- Carries a vacuum valve unit on top of a robot's elbow, and the first clip of the hose that hangs from there to the tool.
- Positions run forward from a datum 5 mm behind the mounting pad, and sideways from the middle.
- Pad: flat cast aluminium, from 5 to 135 mm, 110 mm wide.
- Valve unit: 2.2 kg, body up to 68 mm wide. Two M6 screws on the middle line, at 9 and 183 mm, pass through its 10 mm base.
- The unit's hose outlet, silencer and sensor sockets face forward. They reach 290 mm from the datum and 107 mm above the pad, and need a guard against knocks from the front.
- Hose clip: one M6 screw, at 345 mm and 55 mm to one side. Allow 50 N for the swinging hose.
- Valve unit and clip are changed from above.
- Oil mist. 500 a year.

The clip lies 210 mm beyond the pad, so the bracket is a cantilever. A plate 130 mm wide and 6 mm thick carries it easily: 50 N × 210 mm over 780 mm³ is 13 MPa. S235, cut by laser and bent once, is the cheapest way to that shape at 500 a year.

The foot is 385 mm long and ends in a leg 115 mm high, with an inside bend radius of 6 mm. The leg carries nothing: it guards the valve unit's outlet, silencer and sockets, and stands 8 mm higher than the topmost of them. Four M8 holes, 100 × 88 mm apart, hold it to the pad. At 44 mm from the middle their heads stay clear of the valve's body.

The M6 holes for valve and clip are tapped in the plate, so both come off from above without a nut. The outer edges are broken by 0.2 mm, since hands reach in here, and the bracket is painted.

CAD program (FreeCAD, mm):

```python
"""Valve bracket."""

import FreeCAD as App
import Part
from FreeCAD import Vector
import math

DEBURR = 0.2
CLEARANCE = {3: 3.4, 4: 4.5, 5: 5.5, 6: 6.6, 8: 9, 10: 11, 12: 13.5, 16: 17.5, 20: 24}


def angle_section(foot, height, t, y):
    """A foot along +x with a leg bent up at its end; the inside radius is the thickness."""
    centre = Vector(foot - 2 * t, y, 2 * t)
    middle = Vector(math.sqrt(0.5), 0, -math.sqrt(0.5))
    a = Vector(0, y, 0)
    b = Vector(foot - 2 * t, y, 0)
    c = Vector(foot, y, 2 * t)
    d = Vector(foot, y, height)
    e = Vector(foot - t, y, height)
    f = Vector(foot - t, y, 2 * t)
    g = Vector(foot - 2 * t, y, t)
    h = Vector(0, y, t)
    curves = [
        Part.LineSegment(a, b),
        Part.Arc(b, centre + middle * (2 * t), c),
        Part.LineSegment(c, d),
        Part.LineSegment(d, e),
        Part.LineSegment(e, f),
        Part.Arc(f, centre + middle * t, g),
        Part.LineSegment(g, h),
        Part.LineSegment(h, a),
    ]
    return Part.Face(Part.Wire([curve.toShape() for curve in curves]))


def drill(spots, d):
    return [Part.makeCylinder(d / 2, VALVE_T + 2, Vector(x, y, -1)) for x, y in spots]


VALVE_T, VALVE_W, VALVE_FOOT, VALVE_H = 6, 130, 385, 115
VALVE_BRACKET_BOLTS = [(70 + a * 50, b * 44) for a, b in ((1, 1), (-1, 1), (-1, -1), (1, -1))]
VALVE_BOLTS = [(x, 0) for x in (9, 183)]
VALVE_CLIP = (345, 55)

bracket = angle_section(VALVE_FOOT, VALVE_H, VALVE_T, -VALVE_W / 2).extrude(Vector(0, VALVE_W, 0))

# both side outlines, and the edges across the two free ends
edges = []
for edge in bracket.Edges:
    c = edge.CenterOfMass
    if abs(c.y) > VALVE_W / 2 - 0.01 or c.x < 0.01 or c.z > VALVE_H - 0.01:
        edges.append(edge)
bracket = bracket.makeChamfer(DEBURR, edges)

holes = drill(VALVE_BRACKET_BOLTS, CLEARANCE[8]) + drill([*VALVE_BOLTS, VALVE_CLIP], 6)
bracket = bracket.cut(holes)

result = bracket
Part.show(result)
```
